At the undriven end of each rubber track runs a free wheel; that's your part. The belt is a T10 timing belt, 80 mm wide, with a guide rib 6 mm wide and 4 mm high along its middle. The driven wheel has 46 grooves, and both runs of the belt must lie parallel.

Distances count outward from the body's side wall. The belt covers 5 to 85 mm. A fixed 15 mm axle carries two sealed bearings, 15 × 32 × 9 mm, at 30 to 39 and 56 to 65 mm. On the wall the axle has a flange 74 mm across and 5 mm thick. Its outer end, with a nut and a 40 mm washer, reaches 80 mm and shouldn't stick out. A shim ring, 21 mm across and 1 mm thick, lies between the outer bearing and the washer.

At peak drive the belt pulls the wheel with 600 N. It works wet, on panels of up to 80 °C. 400 a year.

Parallel runs mean equal wheels, so this one also has 46 grooves, on a diameter of 144.4 mm. A groove 7 mm wide and 4.5 mm deep guides the belt's rib.

Acetal doesn't rust, runs quietly against the belt and machines quickly. At 400 a year I turn it from bar and hob the grooves with a stock hob.

The bearings lie on both sides of the belt's middle at 45 mm, so neither has to resist tilting alone; the inner one takes about 360 of the 600 N. Acetal grows some 0.6% more than steel between 20 and 80 °C. The seats are therefore bored to 31.78 mm, 0.7% tight, and still grip when hot.

The grooves are wide enough for that heat. Steel cords hold the belt to its length, so over the 230 mm that it wraps, the wheel outgrows it by 0.6%, or 1.4 mm. If its teeth had only some 0.5 mm of play, the outermost ones would climb the flanks. Each groove is therefore 1 mm wider than that, which gives 1.5 mm of play; I cut it by shifting the hob sideways. A free wheel passes on no torque, so the extra play does no harm.

Material is removed where the load allows. The back is dished to a radius of 65 mm, which also clears the axle's flange. The front is dished 20 mm deep, so nut and stud stay inside the rim. Seven 24 mm holes lighten the web.

CAD program (build123d, mm):

```python
"""Idler wheel."""

import math
from build123d import *

PLASTIC_GRIP = 0.007  # of a seat's diameter in acetal, which keeps it tight to 90 C
BEARINGS = {"608": (8, 22, 7, 12.5), "6000": (10, 26, 8, 15.1), "6002": (15, 32, 9, 20.4)}  # bore, outside, width, inner ring; stainless, sealed on both sides
BELT_PITCH = 10
WHEEL_TEETH = 46
BELT_LAND = 1
GUIDE = (6, 4)
PITCH_R = WHEEL_TEETH * BELT_PITCH / (2 * math.pi)
TRACK_GAP, TRACK_W = 5, 80
TRACK_MID = TRACK_GAP + TRACK_W / 2  # along an axle, sizes count from the side wall's outer face
WHEEL_R, DISH_R, WEB = PITCH_R - BELT_LAND, 63, (41, 65)
BACK_DISH_R, BACK_DISH_DEEP, WHEEL_BOSS_R, WEB_RELIEF = 65, 50, 21, (48, 57)
WHEEL_MODULE, WHEEL_SHIFT, GROOVE_ANGLE, GROOVE_PLAY = 3, 1.4, 14.5, 2  # the T10 grooves, from a stock hob; shifted 2 sideways, it leaves the belt's teeth 1.5 of play for the wheel's growth
WHEEL_HOLES, WHEEL_HOLE_D, WHEEL_HOLE_R = 7, 24, 35
HUB_BEARINGS = (-6, 20)
SPACER_GAP = HUB_BEARINGS[1] - HUB_BEARINGS[0] - BEARINGS["6002"][2]  # between the two bearings of a hub or an idler
IDLER_BACK = WEB[1] - SPACER_GAP - 2 * BEARINGS["6002"][2]  # the idler's bearings lie to both sides of the belt's middle


def unit(a, b):
    return (Vector(*b) - Vector(*a)).normalized()


def outline(*corners):
    """A polygon of (x, y) corners; a third number rounds that corner."""
    with BuildSketch() as sketch:
        make_face(Wire.make_polygon([c[:2] for c in corners]).edges())
        for corner in corners:
            if len(corner) > 2:
                fillet(sketch.vertices().sort_by_distance(corner[:2])[0], corner[2])
    return sketch.sketch


def chamfered(profile):
    """The (radius, z) points of a turned profile; a third number chamfers that corner."""
    points = []
    for before, corner, after in zip([profile[-1], *profile], profile, [*profile[1:], profile[0]]):
        moves = [unit(corner[:2], side[:2]) * corner[2] for side in (before, after)] if len(corner) > 2 else [Vector()]
        points += [(corner[0] + move.X, corner[1] + move.Y) for move in moves]
    return points


def half_section(profile):
    return Plane.XZ * outline(*chamfered(profile))


def circlip_groove(groove, shaft_d):
    d, z, width = groove
    revolve(half_section([(d / 2, z), (shaft_d, z), (shaft_d, z + width), (d / 2, z + width)]), mode=Mode.SUBTRACT)


WHEEL_GROOVE = (2 * (WHEEL_R - GUIDE[1] - 0.5), TRACK_MID - GUIDE[0] / 2 - 0.5, GUIDE[0] + 1)  # for the belt's guide


def wheel_profile(bore):
    inner, outer = TRACK_GAP, TRACK_GAP + TRACK_W
    back = [(WHEEL_BOSS_R, bore[-1][1]), (WHEEL_BOSS_R, BACK_DISH_DEEP), (WEB_RELIEF[0], BACK_DISH_DEEP), WEB_RELIEF, (BACK_DISH_R, WEB_RELIEF[1])]
    return [(BACK_DISH_R, inner, 1), (WHEEL_R, inner), (WHEEL_R, outer), (DISH_R, outer, 1), (DISH_R, WEB[1], 4), *bore, *back]


def bearing_pair(name, low, high):
    """The bore of an acetal wheel, with a bearing's seat at each end."""
    _, outside, width, _ = BEARINGS[name]
    seat, lip = round(outside * (1 - PLASTIC_GRIP), 2) / 2, outside / 2 - 2
    return [(seat, high, 0.5), (seat, high - width), (lip, high - width), (lip, low + width), (seat, low + width), (seat, low, 0.5)]


def tooth_gap():
    """One hobbed groove of a track wheel, about +X."""
    rolling, angle = WHEEL_MODULE * WHEEL_TEETH / 2, math.radians(GROOVE_ANGLE)
    involute = lambda a: math.tan(a) - a
    tooth = (WHEEL_MODULE * (math.pi / 2 + 2 * WHEEL_SHIFT * math.tan(angle)) - GROOVE_PLAY) / (2 * rolling)
    half = lambda r: math.pi / WHEEL_TEETH - tooth - involute(angle) + involute(math.acos(rolling * math.cos(angle) / r))
    flank = [(r * math.cos(half(r)), r * math.sin(half(r))) for r in (rolling + WHEEL_MODULE * (WHEEL_SHIFT - 1.25), WHEEL_R + 0.2)]
    return outline(*flank, *[(x, -y) for x, y in flank[::-1]])


IDLER_WHEEL = wheel_profile(bearing_pair("6002", IDLER_BACK, WEB[1]))
profile = IDLER_WHEEL

with BuildPart() as wheel:
    revolve(half_section(profile))
    circlip_groove(WHEEL_GROOVE, 2 * WHEEL_R)
    with BuildSketch():
        with PolarLocations(0, WHEEL_TEETH):
            add(tooth_gap())
        with PolarLocations(WHEEL_HOLE_R, WHEEL_HOLES):
            Circle(WHEEL_HOLE_D / 2)
    extrude(amount=2 * TRACK_W, mode=Mode.SUBTRACT)

result = wheel.part
```
